Design the wearing piece that hands welding current to a moving 1.2 mm steel wire. Operators swap it often, so it must screw out.

All distances are from the holder's end face, positive toward the arc. The copper holder is 9.5 mm across with an M6 thread 9.5 mm deep. A wire liner, 4 mm outside and 1.6 mm bore, ends 8 mm inside the holder and should butt against your part. Around it is a gas nozzle of 13 mm bore that ends at 27 mm; gas has to flow evenly between them. The wire should leave about 3 mm beyond the nozzle.

350 A at 60 % duty, radiant heat and spatter. New robots need 800 a year, spares not counted.

Copper rod, turned and threaded, gives the best conduction at the hottest spot and stays cheap enough to throw away.

The body is 8 mm across, which leaves 2.5 mm for gas all round, and ends 30 mm from the holder, 3 mm beyond the nozzle. From 8 mm onward it tapers to 4.8 mm, so the gas passage opens toward the arc and spatter finds little to sit on.

The M6 stud is 8 mm long and meets the liner. A 2 mm relief behind the thread lets the shoulder seat flat, because the current crosses mainly at this ring.

A 1.4 mm hole all the way would be hard to drill and would drag on the wire. So a 2.5 mm bore runs from the stud to 19 mm, and only the last 11 mm is 1.4 mm, drilled from the nose. That part touches the 1.2 mm wire.

On a body round all over, a spanner would find no hold to tighten the shoulder or to free a stuck tip. So it has two flats 7 mm across, milled from 2 mm outward until they run out in the taper at about 15 mm; the shoulder's ring stays whole. The gas has 3 mm at the middle of each flat, and the last 12 mm of its passage are round again. The nozzle comes off before the spanner goes on.

CAD program (build123d, mm):

```python
"""Contact tip. The holder's end face is z = 0; the arc lies toward -z, the stud toward +z."""

import math
from collections import namedtuple
from build123d import *

X, Y, Z = Vector(1, 0, 0), Vector(0, 1, 0), Vector(0, 0, 1)
CUT = Mode.SUBTRACT
Seat = namedtuple("Seat", "name at out d high fit back", defaults=(False, 0))  # at: middle of its floor; back: the bore through which it is cut from behind
Flat = namedtuple("Flat", "name level out outline high")  # a milled face or window


def plane(axis, level):
    """The sketch plane across an axis; its coordinates are (y, z), (x, z) or (x, y)."""
    return Plane.YZ.offset(level) if axis.X else Plane.XZ.offset(-level) if axis.Y else Plane.XY.offset(level)


def corners(*points):
    """An outline from corners (u, v, radius), anticlockwise. An outline is the list of circles that it wraps; hollow ones have a negative radius."""
    wraps = []
    for before, (u, v, r), after in zip(points[-1:] + points[:-1], points, points[1:] + points[:1]):
        a, b = (Vector(u, v) - Vector(before[:2])).normalized(), (Vector(after[:2]) - Vector(u, v)).normalized()
        r = math.copysign(r, a.cross(b).Z)
        centre = Vector(u, v) + Z.cross(a + b) * (r / (1 + a.dot(b)))
        wraps.append((centre.X, centre.Y, r))
    return wraps


def grown(outline, by):
    return [(u, v, r + by) for u, v, r in outline]


PITCH = {2.5: 0.45, 3: 0.5, 4: 0.7, 5: 0.8, 6: 1, 8: 1.25, 10: 1.5}
LEAD_IN = 0.5
DRILL_POINT = 140
TIP_STUD = (8, 2)
WIRE_HOLE_D = 1.4
CONTACT_TIP = [(WIRE_HOLE_D / 2, -30), (2.4, -30), (4, -8), (4, 0), (2.3, 0), (2.3, TIP_STUD[1]), (3, TIP_STUD[1]), (3, 7.3), (2.3, TIP_STUD[0]), (1.25, TIP_STUD[0]), (1.25, -19), (WIRE_HOLE_D / 2, -19.3)]  # M6, for 1.2 mm wire
TIP_FLATS = [Flat("spanner flat", side * 3.5, X * side, corners((-4, -16, 0), (4, -16, 0), (4, -2, 0), (-4, -2, 0)), 1) for side in (-1, 1)]  # 7 mm across; they run out in the taper


def arcs(outline):
    """The arcs (start, end, centre, signed radius) of an outline; straight lines join them."""
    normals = []
    for (u0, v0, r0), (u1, v1, r1) in zip(outline, outline[1:] + outline[:1]):
        angle = math.atan2(v1 - v0, u1 - u0) - math.acos((r0 - r1) / math.hypot(u1 - u0, v1 - v0))
        normals.append(Vector(math.cos(angle), math.sin(angle)))
    return [(Vector(u, v) + a * r, Vector(u, v) + b * r, Vector(u, v), r) for (u, v, r), a, b in zip(outline, normals[-1:] + normals[:-1], normals)]


def sketch(outline):
    if len(outline) == 1:
        return Face(Wire.make_circle(outline[0][2], Plane(outline[0][:2])))
    edges, bends = [], arcs(outline)
    for (start, end, centre, r), following in zip(bends, bends[1:] + bends[:1]):
        if r:
            edges.append(Edge.make_tangent_arc(start, Z.cross(start - centre) / r, end))
        edges.append(Edge.make_line(end, following[0]))
    return Face(Wire(edges))


def prism(outline, axis, start, end, draft=0, edge=0, to=None):
    """An outline drawn out along an axis; it narrows by the draft, or to a second outline, and its far rim has the radius edge."""
    first = plane(axis, start) * sketch(outline)
    if draft or to:
        last = plane(axis, end) * sketch(to or grown(outline, -abs(end - start) * math.tan(math.radians(draft))))
        solid = Solid.make_loft([first.outer_wire(), last.outer_wire()], ruled=True)
    else:
        solid = Solid.extrude(first, plane(axis, end).origin - plane(axis, start).origin)
    return solid.fillet(edge, [e for e in solid.edges() if abs(plane(axis, end).to_local_coords(e @ 0.5).Z) < 1e-4]) if edge else solid


def frame(at, z, x=None):
    x = x or (Z if z.X and z.Y else Y if z.X else X)
    return Plane(at, x_dir=x, z_dir=z).location


def revolved(profile, at=(0, 0, 0), axis=Z):
    """A profile of corners (radius, height[, fillet]) turned about an axis."""
    section = Plane.XZ * sketch(corners(*[(*p, 0)[:3] for p in profile]))
    return frame(at, axis) * Solid.revolve(section, 360, Axis.Z)


def turn(profile, at=(0, 0, 0), axis=Z, mode=Mode.ADD):
    add(revolved(profile, at, axis), mode=mode)


def point_length(d):
    return d / 2 / math.tan(math.radians(DRILL_POINT / 2))


def drilled(holes):
    """The drill's diameter and its depth at full diameter."""
    if holes.kind == "tap":
        pitch = holes.pitch or PITCH[holes.d]
        return round(holes.d - pitch + 0.01, 1), holes.depth + (3.5 if holes.through else 2) * pitch
    return (holes.d - (0.5 if holes.d > 13 else 0.2), holes.depth + 1) if holes.kind == "ream" else (holes.d, holes.depth + 0.15 * holes.through)


def removed(cut):
    """The solids that a machined feature takes away."""
    if isinstance(cut, Flat):
        return [prism(cut.outline, cut.out, cut.level, cut.level + cut.high * sum(cut.out))]
    r = cut.d / 2
    if isinstance(cut, Seat):
        mouth = [(r, cut.high - LEAD_IN), (r + LEAD_IN, cut.high), (r + LEAD_IN, cut.high + 0.2), (0, cut.high + 0.2)] if cut.fit and cut.d > 20 else [(r, cut.high), (0, cut.high)]
        return [revolved([(0, 0), (r, 0), *mouth], cut.at, cut.out)]
    d, depth = drilled(cut)
    full = depth - 1.5 * (cut.pitch or PITCH[cut.d]) if cut.kind == "tap" and cut.through else cut.depth
    profile = [(0, -depth - point_length(d)), (d / 2, -depth)] + ([(d / 2, -full), (r, -full)] if d < cut.d else [])
    profile += [(r, 0), (cut.head[0] / 2, 0), (cut.head[0] / 2, cut.head[1]), (0, cut.head[1])] if cut.head else [(r, 0.2), (0, 0.2)]
    return [revolved(profile, at, cut.out) for at in cut.at]


def machine(*cuts):
    if cuts:
        add([solid for cut in cuts for solid in removed(cut)], mode=CUT)


def turned_piece(profile, *cuts):
    with BuildPart() as piece:
        turn(profile)
        machine(*cuts)
    return piece.part


result = turned_piece(CONTACT_TIP, *TIP_FLATS)
```
